- Body of a small optical encoder: it holds the spindle bearings, the read head and a circuit board in line.
- Datum: the face toward the motor, on the spindle axis; angles from +x toward +y.
- Two bearings, 16 mm across, fill 0 to 11 mm and are bonded in. Their inner rings are 10.6 mm across.
- A flat spring mount is screwed to datum with M2.5 at y = ±12.5 mm.
- Detector board on a face at 10 mm, with an emitter holder over it: two M2 at 23 mm radius, 251° and 289°. Solder tails stand 0.8 mm below the board, in rows square to the radius: six at 1.27 mm pitch at 22.8 mm radius, 227° and 313°, and two at 2.54 mm pitch at 23 mm, 270°.
- Glass disc, 38 mm across, underside at 12.5 mm, 0.2 mm over the read head. A shim under its hub, chosen from 0.1 to 0.7 mm, sets this gap.
- Main board at 16 mm: M2.5 at 22.8 mm radius, 35°, 145°, 205° and 335°.
- Screwdrivers pass outside 26.7 mm radius; wires pass on +y.
- Up to 96 °C; 30,000 a year.

The disc runs 0.2 mm or so from the read head, so both bearings must share one true bore. I cast the body in A380 and bore it 16.03 mm in one chucking; the 0.03 mm leaves room for the bond. A lip with a 13.5 mm opening stops the rear outer ring and stays clear of the inner one. It ends at 12 mm, 0.5 mm under the disc.

A hub 21 mm across surrounds the bearings, with two ears for the mount's screws. It carries a plate 52 mm across and 2.5 mm thick, inside the way of the screwdrivers. A flat at 21.5 mm on +y lets the wires by.

Four posts rise 6 mm, outside the disc's edge, for the main board. Small bosses under the plate lengthen the M2 threads to 4.5 mm. Three notches in the rim keep the solder tails off the metal. All of this draws from a two-part die.

The model, in build123d:

```python
"""Encoder housing."""

import math
from functools import cache
from build123d import *

STOCK = 0.5
DRAFT, CORE_DRAFT, CAST_R = 1.5, 3, 0.8
LEAD_IN = 0.5
ENCODER_BEARING = (8, 16, 5, 10.6, 2.4)  # 688
RING_CHAMFER = 0.3
ENCODER_WAVE = (15.6, 12.8, 0.2, 1)
GLUE = 0.03
MOUNT_SCREW_R = 12.5
HOUSING_D, HOUSING_T, HOUSING_L, HOUSING_HUB_D, HOUSING_LIP = 52, 2.5, 10, 21, 1
LIP_D, LIP_BORE, SMALL_BOSS_D, BOSS_H = 19.5, 13.5, 5.6, 2
SPACER_T = ENCODER_WAVE[3]  # between the inner rings; the wave washer between the outer rings preloads the pair back to back
SPINDLE_L = 2 * ENCODER_BEARING[2] + SPACER_T
BOARD_POST_R, BOARD_POST_H, BOARD_POST_ANGLES = 22.8, 6, (35, 145, 205, 335)
HOLDER_SCREW_R, HOLDER_SCREW_ANGLE = 23, 19
EMITTER_PAD_R = 23  # its leads pass down through the holder to the detector board
HEADER_R = 22.8
HEADER_ANGLES = (227, 313)
TAIL_ROOM, HEADER_NOTCH_W, EMITTER_NOTCH_W = 2, 9, 6  # notches in the housing, under the soldered tails
BOARD_TOP = 21.5


def polar(radius, angle):
    return radius * math.cos(math.radians(angle)), radius * math.sin(math.radians(angle))


MOUNT_SCREWS = [(0, MOUNT_SCREW_R), (0, -MOUNT_SCREW_R)]
BOARD_POSTS = [polar(BOARD_POST_R, a) for a in BOARD_POST_ANGLES]
HOLDER_SCREWS = [polar(HOLDER_SCREW_R, 270 + side * HOLDER_SCREW_ANGLE) for side in (-1, 1)]


def level(z, way=1):
    """A sketch plane across the axis that looks rearward, or forward with way -1."""
    return Plane((0, 0, z), x_dir=(1, 0, 0), z_dir=(0, 0, way))


def discs(d, z, places=((0, 0),), way=1):
    with BuildSketch(level(z, way)) as sketch:
        with Locations(*[(x, way * y) for x, y in places]):
            Circle(d / 2)
    return sketch.sketch


def drafted(sketch, height, angle, edge=0):
    """The sketch extruded off its plane, with walls that lean in by the angle and a radius round the far end."""
    with BuildPart() as prisms:
        for face in sketch.faces():
            plane = Plane(face)
            prism = extrude(face, height, mode=Mode.PRIVATE).solid()
            prism = prism.draft([f for f in prism.faces() if abs(f.normal_at().dot(plane.z_dir)) < 0.5], plane, angle)
            add(prism.fillet(edge, prism.faces().sort_by(Axis(plane.origin, plane.z_dir))[-1].edges()) if edge else prism)
    return prisms.part


def roots(part, z, way=1):
    """The edges where bosses stand on the largest flat face at z."""
    face = max((f for f in part.faces().filter_by(Plane.XY) if abs(f.center().Z - z) < 1e-3 and f.normal_at().Z * way > 0), key=lambda f: f.area)
    return [edge for wire in face.inner_wires() for edge in wire.edges()]


def half_section(points):
    """A closed outline of (radius, z), to revolve about the axis."""
    with BuildSketch(Plane.XZ) as sketch:
        with BuildLine():
            Polyline(*points, close=True)
        make_face()
    return sketch.sketch


def eared_hub(d, ear_r, places):
    """A round hub with two screw ears, on the y axis."""
    with BuildSketch() as sketch:
        Circle(d / 2)
        SlotCenterToCenter(2 * places[0][1], 2 * ear_r, rotation=90)
        fillet([v for v in sketch.vertices() if abs(math.hypot(v.X, v.Y) - d / 2) < 1e-3], ear_r / 3)
    return sketch.sketch


@cache
def encoder_housing_casting():
    seat = SPINDLE_L
    with BuildPart() as casting:
        with BuildSketch(level(HOUSING_L, -1), mode=Mode.PRIVATE) as plate:
            Circle(HOUSING_D / 2)
            with Locations((0, -BOARD_TOP)):
                Rectangle(HOUSING_D, HOUSING_D, align=(Align.CENTER, Align.MAX), mode=Mode.SUBTRACT)  # the wires pass over this flat
            for radius, angle, width in (*((HEADER_R, a, HEADER_NOTCH_W) for a in HEADER_ANGLES), (EMITTER_PAD_R, 270, EMITTER_NOTCH_W)):
                with PolarLocations(radius - TAIL_ROOM, 1, start_angle=-angle):
                    RectangleRounded(HOUSING_D / 4, width, 1.5, align=(Align.MIN, Align.CENTER), mode=Mode.SUBTRACT)
        add(drafted(plate.sketch, HOUSING_T, CORE_DRAFT))
        add(drafted(level(HOUSING_L - HOUSING_T, -1) * eared_hub(HOUSING_HUB_D, SMALL_BOSS_D / 2, MOUNT_SCREWS), HOUSING_L - HOUSING_T + STOCK, DRAFT))
        fillet(roots(casting.part, HOUSING_L - HOUSING_T, -1), CAST_R)
        extrude(discs(SMALL_BOSS_D - 0.6, HOUSING_L - HOUSING_T, HOLDER_SCREWS, -1), BOSS_H, taper=CORE_DRAFT)
        extrude(discs(LIP_D, HOUSING_L), seat + HOUSING_LIP - HOUSING_L, taper=CORE_DRAFT)
        extrude(discs(SMALL_BOSS_D, HOUSING_L, BOARD_POSTS), BOARD_POST_H, taper=DRAFT)
        add(drafted(discs(ENCODER_BEARING[1] - STOCK, -STOCK), seat, DRAFT, LEAD_IN), mode=Mode.SUBTRACT)
        extrude(discs(LIP_BORE - STOCK, seat - STOCK), HOUSING_LIP + STOCK, taper=CORE_DRAFT, mode=Mode.SUBTRACT)
    return casting.part


@cache
def make_encoder_housing():
    bore, seat, top = (ENCODER_BEARING[1] + GLUE) / 2, SPINDLE_L, HOUSING_L + BOARD_POST_H
    with BuildPart() as housing:
        add(encoder_housing_casting())
        revolve(half_section([(0, -1), (HOUSING_D / 2, -1), (HOUSING_D / 2, 0), (bore + RING_CHAMFER, 0), (bore, RING_CHAMFER), (bore, seat), (LIP_BORE / 2, seat), (LIP_BORE / 2, top), (0, top)]), Axis.Z, mode=Mode.SUBTRACT)
        extrude(discs(2.5, 0, MOUNT_SCREWS + BOARD_POSTS), top, mode=Mode.SUBTRACT)
        extrude(discs(2, 0, HOLDER_SCREWS), top, mode=Mode.SUBTRACT)
    return housing.part


result = make_encoder_housing()
```
